This shaft drives a drill's quill down with up to 18 kN. Distances run forwards from the front face of the arm's ways, along which the head slides. The quill's rack, module 3 at 20°, is centred at 115 mm and 57 mm wide, its pitch line 20.4 mm from the shaft's axis; one turn must move it 122.5 mm. A roller bearing, 25 mm bore, fills 45 to 70. A worm wheel's hub, bored 30 mm, turns freely on the shaft from 222 to 356, in ball bearings at 278 and 328.

A clutch sleeve splined 26 x 30 x 6 slides between 356 and 444 and brings in the torque. A lever hub with that spline sits at 446 to 462, under a 12 mm M24x1.5 nut; a handwheel turns at 478. The handwheel's 15.95 mm shaft passes through the centre. Fitting is from the front, through a 53 mm bore. 120 a year.

A travel of 122.5 mm a turn means 13 teeth of module 3. So few would be undercut, so I shift the profile by 0.3 module, which also puts the rack's line at 20.4 mm. The pinion is cut in one piece with the shaft, 54 mm wide, and its 46.8 mm tips pass the 53 mm bore.

With the tooth's side thrust the load is 19.2 kN, of which the rear bearing takes 14. That bends the shaft by 810 N m at the pinion. Its root is 33.3 mm with a 16 mm hole through it, so the stress is about 240 MPa. The 351 N m of torque makes 126 MPa in the spline's core. I choose 31CrMoV9, strong in the core, and nitride it for hard teeth and journals with little distortion before grinding.

Diameters step down towards the front: 33 mm behind the wheel hub, 29.95 for its running fit, then the spline and the M24 end. A circlip groove at 444.5 mm ends the clutch's travel and seats the lever hub.

The part in CadQuery (millimetres):

```python
"""Feed shaft."""

import math
import cadquery as cq


def toward(start, length, angle):
    """The point that lies so far from start, at that angle."""
    return (start[0] + length * math.cos(math.radians(angle)), start[1] + length * math.sin(math.radians(angle)))


RUN = 0.05
SNUG = 0.012
BACKLASH = 0.08  # times the module
SPLINE_30 = (26, 30, 6)
SPLINE_RELIEF = 0.4
CLIP_GROOVES = {16: 15.2, 20: 19, 22: 21, 28: 26.6, 30: 28.6, 32: 30.3, 50: 47, 55: 52}  # DIN 471: the groove's diameter
CLIP_T = {16: 1, 20: 1.2, 22: 1.2, 28: 1.5, 30: 1.5, 32: 1.5, 50: 2, 55: 2}  # the ring's thickness
CLIP_GROOVE_W = {1: 1.1, 1.2: 1.3, 1.5: 1.6, 2: 2.15}  # the groove's width, by that thickness
FEED_SPLINE = (356, 461)
QUILL_MODULE, QUILL_PINION, QUILL_SHIFT = 3, 13, 0.3
FEED_SHOULDER = 70  # behind it the feed shaft runs in a full-complement roller bearing, greased and shielded, whose crowned ring rocks as the shaft bends
LEVER_ANGLE = 47.5
HANDWHEEL_Z = 478


def teeth_of(plane, module, teeth, shift=0):
    """The section of a 20 degree involute gear, with a tooth on +x."""
    pitch, pressure = module * teeth / 2, math.radians(20)
    base, tip, root = pitch * math.cos(pressure), pitch + module * (1 + shift), pitch - module * (1.25 - shift)
    thick = module * (math.pi / 2 + 2 * shift * math.tan(pressure) - BACKLASH)
    start = max(base, root)
    radii = (start, start + 0.4 * (tip - start), tip)
    half = []
    for r in radii:
        a = math.acos(base / r)
        half.append(math.degrees(thick / (2 * pitch) + math.tan(pressure) - pressure - math.tan(a) + a))
    foot = root if start - root > 0.05 else start

    def spot(r, angle):
        return toward((0, 0), r, angle)

    section = plane.moveTo(*spot(foot, -half[0]))
    for k in range(teeth):
        middle = 360 * k / teeth
        if k:
            section = section.lineTo(*spot(foot, middle - half[0]))
        if foot < start:
            section = section.lineTo(*spot(start, middle - half[0]))
        section = (
            section.threePointArc(spot(radii[1], middle - half[1]), spot(tip, middle - half[2]))
            .threePointArc(spot(tip, middle), spot(tip, middle + half[2]))
            .threePointArc(spot(radii[1], middle + half[1]), spot(start, middle + half[0]))
        )
        if foot < start:
            section = section.lineTo(*spot(foot, middle + half[0]))
    return section.close()


def spline_of(size, start, end, play=0, turn=0):
    """A straight-sided spline; the play comes off the shaft, whose root stays clear of the hub."""
    root, outside, width = size
    plane = cq.Workplane("XY", origin=(0, 0, start))
    spline = plane.circle((root - (SPLINE_RELIEF if play > 0 else play)) / 2).extrude(end - start)
    for k in range(3):
        key = (
            cq.Workplane("XY", origin=(0, 0, start))
            .transformed(rotate=(0, 0, turn + 60 * k))
            .rect(outside + 2, width - play)
            .extrude(end - start)
        )
        spline = spline.union(key)
    envelope = cq.Workplane("XY", origin=(0, 0, start)).circle((outside - play) / 2).extrude(end - start)
    return spline.intersect(envelope)


def clip_groove(d, z):
    play = (CLIP_GROOVE_W[CLIP_T[d]] - CLIP_T[d]) / 2
    return (
        cq.Workplane("XY", origin=(0, 0, z - play))
        .circle(d / 2 + 1)
        .circle(CLIP_GROOVES[d] / 2)
        .extrude(CLIP_T[d] + 2 * play)
    )


start, end, lead = 40, HANDWHEEL_Z - 0.1, 0.5
bearing_r = (25 + SNUG) / 2
journal_r = (30 - RUN) / 2
thread_r, pitch = 24 / 2, 1.5
relief_r = thread_r - 0.75 * pitch  # DIN 76: the groove in which a thread ends

shaft = (
    cq.Workplane("XZ")
    .polyline([
        (0, start),
        (bearing_r - lead, start),
        (bearing_r, start + lead),
        (bearing_r, FEED_SHOULDER),
        (31 / 2, FEED_SHOULDER),
        (31 / 2, 88),
        (33 / 2, 88),
        (33 / 2, 222),
        (journal_r, 222),
        (journal_r, FEED_SPLINE[0] - 12),
        (25.5 / 2, FEED_SPLINE[0] - 12),
        (25.5 / 2, FEED_SPLINE[1]),
        (relief_r, FEED_SPLINE[1]),
        (relief_r, FEED_SPLINE[1] + 2 * pitch),
        (thread_r, FEED_SPLINE[1] + 2 * pitch),
        (thread_r, end - lead),
        (thread_r - lead, end),
        (0, end),
    ])
    .close()
    .revolve(360, (0, 0), (0, 1))
)

pinion = teeth_of(cq.Workplane("XY", origin=(0, 0, 88)), QUILL_MODULE, QUILL_PINION, QUILL_SHIFT).extrude(142 - 88)
shaft = shaft.union(pinion)
shaft = shaft.union(spline_of(SPLINE_30, *FEED_SPLINE, play=RUN, turn=LEVER_ANGLE))
shaft = shaft.cut(clip_groove(30, 446 - CLIP_T[30]))

bore_r = 16 / 2
bore = (
    cq.Workplane("XZ")
    .polyline([
        (0, start),
        (bore_r + lead, start),
        (bore_r, start + lead),
        (bore_r, end - lead),
        (bore_r + lead, end),
        (0, end),
    ])
    .close()
    .revolve(360, (0, 0), (0, 1))
)
shaft = shaft.cut(bore)

result = shaft
```
